Eight nozzles on a sprayer's mast are fed by one upright pipe. Please design the pipe; 100 are needed a year.

Heights are from its lower end. Four outlets face forward, at 48, 443, 838 and 1,233. Each takes a threaded boss of 17.9 diameter. Two lugs, centred at 650 and 1,150, hold the pipe to the mast and are bored to suit it. A hose fitting closes the lower end and a disc, 2 thick, the upper one; both are made to your diameter.

A folding boom swings to a stop above, and its heel comes down to 1,256. The pipe's axis is 42.5 in front of the mast.

Flow is 2 L/min in all, and every nozzle should see the same pressure. Working pressure is 5 bar, at most 7. The liquid is dilute pesticide.

Even pressure asks for a bore much larger than the flow needs. With a 19 bore, 2 L/min moves at 0.12 m/s, so the loss along the pipe is negligible. Only the liquid's own height remains, 0.12 bar from top to bottom nozzle.

I choose 304 tube, 25 × 3, for welding and for resistance to the liquid. At 7 bar the hoop stress is only 0.7 × 19 / 6 = 2.2 MPa. The 3 mm wall is there for the joints: it gives the bosses, lugs and ends enough metal to weld without burning through.

The length is 1,252. With the 2 mm disc on top it ends at 1,254, 2 below the boom's heel.

The four 18 mm holes go through the front wall only and leave 0.05 round each boss. They are drilled in one setting so that the outlets line up. The top one's edge is 10 from the pipe's end. Passivation follows welding.

The part in CadQuery (millimetres):

```python
"""Spray pipe."""

import cadquery as cq

PIPE_D = 25
PIPE_WALL = 3
NOZZLE_BOSS_D = 18
PIPE_Z = (470, 1722)
MAST_NOZZLE_Z = [1703 - 395 * k for k in range(4)]


def round_tube(d, wall, length):
    return cq.Workplane("XY").circle(d / 2).circle(d / 2 - wall).extrude(length)


def wet_pipe(length, outlets):
    holes = (
        cq.Workplane("XZ")
        .pushPoints([(0, z) for z in outlets])
        .circle(NOZZLE_BOSS_D / 2)
        .extrude(-PIPE_D)
    )
    return round_tube(PIPE_D, PIPE_WALL, length).cut(holes)


pipe = wet_pipe(PIPE_Z[1] - PIPE_Z[0], [z - PIPE_Z[0] for z in MAST_NOZZLE_Z])

result = pipe
```
